- Anchors the linear actuator that lifts a robot's arm, and spreads its thrust to the body.
- Datum: tops of two aluminium rails (z 0), midway between them, under the actuator's pin.
- Rails: flat flanges from x 120 to 170 mm each side, with M8 threads at x ±145, y ±18.
- Lugs: two steel plates, 5 mm thick and 66 mm long at the foot, 25 mm apart, stand on this part. They hold the pin at z 109.
- Thrust: up to 7,500 N at the motor's current limit. It presses down and forward, 14 to 42° from vertical.
- Room: 47 mm ahead of the datum to an equipment tray, 44 mm behind it to the battery tray.
- Dry inside the body. 40 a year.

This is a short beam with a heavy load in the middle, and a stock steel channel already has most of the right shape. S355 channel, 80 × 40 × 5, is sawn to 320 mm and drilled.

It lies with its flanges up. The web sits flat on the rails, and the lugs stand on it between the flanges, where 70 mm is free for their 66 mm feet. The model's inner corners are sharp, but a stock channel's are rounded, by up to about 8 mm. The lugs' lower corners must be bevelled 8 mm, or their feet won't reach the web.

With the actuator steepest, 7,300 N presses down, half on each lug. Then 3,650 N × 130 mm = 474 N m, and over 3,950 mm³ at the flange tips that is 120 MPa.

For a plain channel the greatest lean would be worse, because the thrust then twists the section too. 5,020 N forward × 109 mm = 547 N m, which the flanges of a plain channel, 75 mm apart, take as 7.3 kN down in front and up behind. With half of the 5,570 N that presses down, the front flange carries 10.1 kN, half to each rail. Then 5,040 N × 130 mm = 655 N m, and over its half of the section, 1,975 mm³, that is roughly 330 MPa. S355 yields at 355, so a plain channel has too little in reserve. A plate of the same steel, 100 × 70 × 5 mm, is therefore welded between the flange tips on each side of the lugs, and to the lugs. That closes the section against twist: half of the 547 N m goes each way, and 274 N m over 2 × 75 × 35 × 5 mm³ is 10 MPa of shear.

The plates end 27.5 mm short of the screws, which leaves these within reach. There the front flange has 5,040 N × 27.5 mm = 139 N m, or 70 MPa. Between the lugs the channel stays open, but the twist parts there to either side. Bending leaves 2,785 N × 130 mm = 362 N m, or 92 MPa, less than with the actuator steepest. The lugs' feet are welded to the web first, because the plates then cover them.

At the greatest lean the thrust tries to tip the channel over its front edge. With that edge 40 mm ahead of the pin, each rear screw holds about 2.8 kN. A narrower channel would load them more, and the trays allow little extra width.

Four 9 mm holes take the M8 screws.

The model, in CadQuery:

```python
"""Crossmember."""

import cadquery as cq

CROSSMEMBER = (320, 80, 40)
CROSSMEMBER_T = 5
CROSSMEMBER_BOLTS = (290, 36)
LUGS_W, PLATE_L = 35, 100  # over both lugs, and the plate on each side of them that closes the section against twist
CLEAR = {3: 3.4, 4: 4.5, 5: 5.5, 6: 6.6, 8: 9, 10: 11, 16: 16.5, 40: 40.5}
ON_FACE = (True, True, False)

length, width, height = CROSSMEMBER
inside = cq.Workplane("XY", origin=(0, 0, CROSSMEMBER_T)).box(
    length, width - 2 * CROSSMEMBER_T, height, centered=ON_FACE
)
plates = (
    cq.Workplane("XY", origin=(0, 0, height - CROSSMEMBER_T))
    .pushPoints([(k * (LUGS_W + PLATE_L) / 2, 0) for k in (-1, 1)])
    .box(PLATE_L, width - 2 * CROSSMEMBER_T, CROSSMEMBER_T, centered=ON_FACE)
)
channel = (
    cq.Workplane("XY")
    .box(length, width, height, centered=ON_FACE)
    .cut(inside)
    .union(plates)  # welded in after the lugs
    .faces("<Z")
    .workplane(origin=(0, 0, 0))
    .rarray(*CROSSMEMBER_BOLTS, 2, 2)
    .hole(CLEAR[8])
)

result = channel
```
